The side panels of a soccer robot's skirt are 3 mm sheet standing upright, and each must be held to the horizontal plates at its upper and lower edge. Take the panel's outer face and the plate's outer surface as datums. The plate's edge lies 3.5 mm inside the panel's face. The panel has two M3 threads, 44 mm apart and 9 mm from the plate's surface; the plate has two more at the same spacing, 15 mm in from the panel's face. The panel's edge is level with the plate's surface; a notch in it, 61 mm wide and 2.5 mm deep, lets this part cross it. An opening in the panel begins 18 mm from the plate's surface. Under the lower plate only 7 mm may be used, screw heads included. Another robot can drag the panel outward with 140 N at one such place. Twelve a year.

Two faces at right angles, each with a pair of screws, make this a bent angle. At this number it is laser cut from 2 mm 5052, which takes a bend of 2 mm inside radius without cracking.

It is 60 mm wide, to fill the notch with 0.5 mm at each side. The upright covers 14 mm of the panel and ends 4 mm short of the opening. The foot runs 24 mm in from the upright's outer face. Under the lower plate, foot and button heads use 2 + 1.65 mm of the 7 mm.

A pull of 140 N acts 9 mm from the plate, so 10 mm from the middle of the foot's thickness: 1.4 N m. The foot is weakest across its two holes, where 53.2 x 2 mm is left: 39 MPa, far below yield. The 3.4 mm holes leave M3 screws some play to line the panel up. It shows on the outside, so its corners are rounded by 3 mm, and it is tumbled and painted grey.

The part in CadQuery (millimetres):

```python
"""Wide skirt clip.

y = 0 is the plate's outer surface, and y runs up the upright. z = 0 is the upright's outer face, 2 mm outside the panel's, and z points inward.
"""

import cadquery as cq

HANDS = (1, -1)
CLEAR = {2: 2.4, 3: 3.4, 4: 4.5, 5: 5.5, 6: 6.6, 8: 9.0}
CLIP_T, CLIP_DROP, CLIP_LEG, CLIP_SCREW, CLIP_DECK_SCREW = 2, 14, 24, 9, 17
WIDE_CLIP = 60


def angle_sheet(t, width, top, drop, foot, corner, holes=(), foot_holes=(), radius=None):
    """An upright from y = top down to a square corner at y = -drop, with a foot toward +z. Holes are (x, y, d); on the foot, y counts from the upright's outer face."""
    radius = radius or t
    sheet = (
        cq.Workplane("YZ")
        .polyline([(top, 0), (top, t), (t - drop, t), (t - drop, foot), (-drop, foot), (-drop, 0)])
        .close()
        .extrude(width / 2, both=True)
    )
    sheet = sheet.edges(cq.selectors.NearestToPointSelector((0, t - drop, t))).fillet(radius)
    sheet = sheet.edges(cq.selectors.NearestToPointSelector((0, -drop, 0))).fillet(radius + t)
    sheet = sheet.edges("|Z and >Y").fillet(corner)
    sheet = sheet.edges("|Y and >Z").fillet(min(corner, 3))
    for x, y, d in holes:
        sheet = sheet.cut(cq.Workplane("XY").center(x, y).circle(d / 2).extrude(t))
    for x, s, d in foot_holes:
        sheet = sheet.cut(cq.Workplane("XZ", origin=(0, t - drop, 0)).center(x, s).circle(d / 2).extrude(t))
    return sheet


def clip_sheet(width):
    xs = [i * (width / 2 - 8) for i in HANDS]
    return angle_sheet(CLIP_T, width, CLIP_DROP, CLIP_T, CLIP_LEG, 3, [(x, CLIP_SCREW, CLEAR[3]) for x in xs], [(x, CLIP_DECK_SCREW, CLEAR[3]) for x in xs])


result = clip_sheet(WIDE_CLIP)
```
